A stone-carving turntable has a drive inside a steel housing, reached through an opening that a flat screwed cover closes. Wet slurry runs down the outside, and this part must keep it out.

- Opening: 380 wide x 645 mm high. All positions are from its middle.
- Cover: 450 x 695 mm with 10 mm corners, 3 mm steel, centred on the opening.
- Sixteen M6 screws pass through: at x ±207 with y ±67.5, ±202.5 and ±337.5; and at x ±69 with y ±337.5.
- The tightened cover stands 1.6 mm off the housing.
- It is opened for greasing and must seal again afterwards.
- Nothing may make the opening narrower or lower, as the drive comes out through it.
- 60 a year.

The seal has to fill a 1.6 mm gap all round and survive water and repeated opening. I choose soft closed-cell EPDM sheet, which stands water and weather, 2 mm thick, so the tightened cover squeezes it by a fifth. That takes about 0.05 N/mm², which bows the 3 mm cover by less than 0.1 mm between screws 135 mm apart. Solid rubber of 60 Shore A would take at least 0.9 N/mm² and bow it by more than the whole 0.4 mm of squeeze, so slurry could pass between the screws. No stop sets the gap: each M6 screw, of 1 mm pitch, is turned 0.4 of a turn after the cover touches the rubber. That loads it with only about 210 N, so thread locker, fresh at each closing, keeps it from working loose and seals its thread.

It is one closed frame, cut from sheet. Four strips would waste less rubber but leave a joint at each corner, where slurry could enter. The outside follows the cover, 450 x 695 mm, and the window follows the opening, 380 x 645, with 3 mm corners. That leaves a band 35 mm wide at the sides and 25 mm at top and bottom.

The sixteen holes are 6.6 mm, so the screws also hold the frame in place during fitting. At top and bottom at least 11.7 mm of rubber remains between each hole and the window, and 6.7 mm outside it.

The model, in CadQuery:

```python
"""Door gasket. y = 0 is the lower edge of the housing's wall, 352.5 below the opening's middle; x = 0 is the middle."""

import cadquery as cq

CLEARANCE = {3: 3.4, 4: 4.5, 5: 5.5, 6: 6.6, 8: 9, 10: 11, 12: 13.5, 16: 17.5, 20: 22, 24: 25}
SLAB_HIGH = 120
TABLE_TOP = 1005
PLATE = 30
HOUSING_DOOR = 380
TABLE_THICK = 45
RING_HIGH = 80
DECK_TOP = TABLE_TOP - TABLE_THICK - RING_HIGH
DECK_THICK = 25
HOUSING_HIGH = DECK_TOP - DECK_THICK - SLAB_HIGH - PLATE
GASKET_THICK = 2
DOOR_WIDE = 450
DOOR_GAP = 5
DOOR_BAR = 30  # sill and lintel, so that the gasket bears all round
_low, _high = DOOR_BAR / 2, HOUSING_HIGH - DOOR_BAR / 2
DOOR_SIDES, DOOR_ENDS = [(x, _low + (_high - _low) * k / 5) for x in (-207, 207) for k in range(6)], [(x, y) for y in (_low, _high) for x in (-69, 69)]


def door_outline(less, corner, wide):
    """A rounded plate on z = 0, as thick as the gasket, about the opening's middle."""
    return (
        cq.Workplane("XY", origin=(0, HOUSING_HIGH / 2, 0))
        .box(wide, HOUSING_HIGH - 2 * less, GASKET_THICK, centered=(True, True, False))
        .edges("|Z")
        .fillet(corner)
    )


screw_holes = (
    cq.Workplane("XY")
    .pushPoints(DOOR_SIDES + DOOR_ENDS)
    .circle(CLEARANCE[6] / 2)
    .extrude(GASKET_THICK)
)

result = (
    door_outline(DOOR_GAP, 10, DOOR_WIDE)
    .cut(door_outline(DOOR_BAR, 3, HOUSING_DOOR))
    .cut(screw_holes)
)
```
